- Horizontal member of a small framed cabinet door. The same piece is used at the top and bottom.
- Datum: the door's outer edge along this member, the middle of its length, and the back face. Sizes in mm.
- Stiles: 15 thick, flat faces at ±88 for the first 38 from the outer edge. Beyond that their inner 8 is a bevel falling 30 degrees, cut at 45 degrees to meet this part.
- Stile dowel holes: 6 mm, at 10 and 26 from the outer edge, 7.5 from the back, 16 deep, for dowels 30 long.
- Panel: 4 thick, front face 8 from the back, edge 40.5 from the outer edge. It is glued to this member.
- Load: the door hangs from one stile, and a hand pulls the other with 30 N.
- Dry room, dark-walnut look.
- Four to a cabinet, so 40,000 a year.

At 40,000 a year I want short pieces off one long moulding, with no work on the face except at the ends. The rail is MDF, bevelled and wrapped in walnut paper before it is cut, 46 mm wide and 15 thick.

A full mitre at the corners would leave slanting ends that are awkward to bore. So the rail is cut square at 176 mm, and only the 8 mm bevel is mitred. The square ends take two dowels each, 16 mm apart, which keep the frame from racking when someone pulls one side. Each hole is 16 mm deep, half the dowel plus 1 mm for glue.

The panel groove is 4.5 mm wide and 6 deep. It starts 40 mm from the outer edge, 11 mm clear of the nearer dowel. A 0.8 mm chamfer on the front edge of each end makes the joint a neat seam, and hides a small step between the faces.

CAD program (CadQuery, mm):

```python
"""Door rail."""

from math import radians, tan
import cadquery as cq

WIDTH = 1213
BOARD = 15  # MDF, over its walnut paper
OVERHANG = 35
POST_W = 42
BAY_W = 463
STILE_W = 25
GAP, FRAME_W, BEVEL_W, BEVEL_ANGLE, SEAM = 3, 46, 8, 30, 0.8
GROOVE_W = 4.5
GROOVE_DEPTH = 6
GROOVE_LIP = 3.5
DOWEL_D, DOWEL_L = 6, 30
SPARE = 1  # at the floor of a hole
FRAME_DOWELS = (10, 26)
SIDE_X = WIDTH / 2 - OVERHANG - POST_W
DIVIDER_X = BAY_W / 2 + STILE_W
JAMB_X = DIVIDER_X + BOARD
DOOR_W = SIDE_X - JAMB_X - 2 * GAP
FLAT_W = FRAME_W - BEVEL_W
BEVEL_DEPTH = BEVEL_W * tan(radians(BEVEL_ANGLE))
FRAME_SECTION = [(0, 0), (FRAME_W, 0), (FRAME_W, BOARD - BEVEL_DEPTH), (FLAT_W, BOARD), (SEAM, BOARD), (0, BOARD - SEAM)]
DOOR_RAIL_L = DOOR_W - 2 * FLAT_W
BOTH = RIGHT, LEFT = 1, -1


def hexagon(half, front, corner, rear):
    """A plan whose rear corners are cut off at 45 degrees."""
    right = [(half, front), (half, corner), (half - (rear - corner), rear)]
    return right + [(-x, y) for x, y in reversed(right)]


def door_member(length):
    """A length of the frame's moulding, back down, its outer edge on y = 0, grooved for the panel."""
    groove = (
        cq.Workplane("YZ")
        .moveTo(FRAME_W - GROOVE_DEPTH, GROOVE_LIP)
        .rect(GROOVE_DEPTH, GROOVE_W, centered=False)
        .extrude(length / 2, both=True)
    )
    return cq.Workplane("YZ").polyline(FRAME_SECTION).close().extrude(length / 2, both=True).cut(groove)


plan = cq.Workplane("XY").polyline(hexagon(DOOR_RAIL_L / 2, 0, FLAT_W, FRAME_W)).close().extrude(BOARD)
# The front face is eased by a seam at both ends
elevation = (
    cq.Workplane("XZ")
    .polyline(hexagon(DOOR_RAIL_L / 2, 0, BOARD - SEAM, BOARD))
    .close()
    .extrude(-FRAME_W)
)
rail = door_member(DOOR_RAIL_L).intersect(plan).intersect(elevation)

for s in BOTH:
    dowel_holes = (
        cq.Workplane("YZ", origin=(s * DOOR_RAIL_L / 2, 0, 0))
        .pushPoints([(y, BOARD / 2) for y in FRAME_DOWELS])
        .circle(DOWEL_D / 2)
        .extrude(-s * (DOWEL_L / 2 + SPARE))
    )
    rail = rail.cut(dowel_holes)

result = rail
```
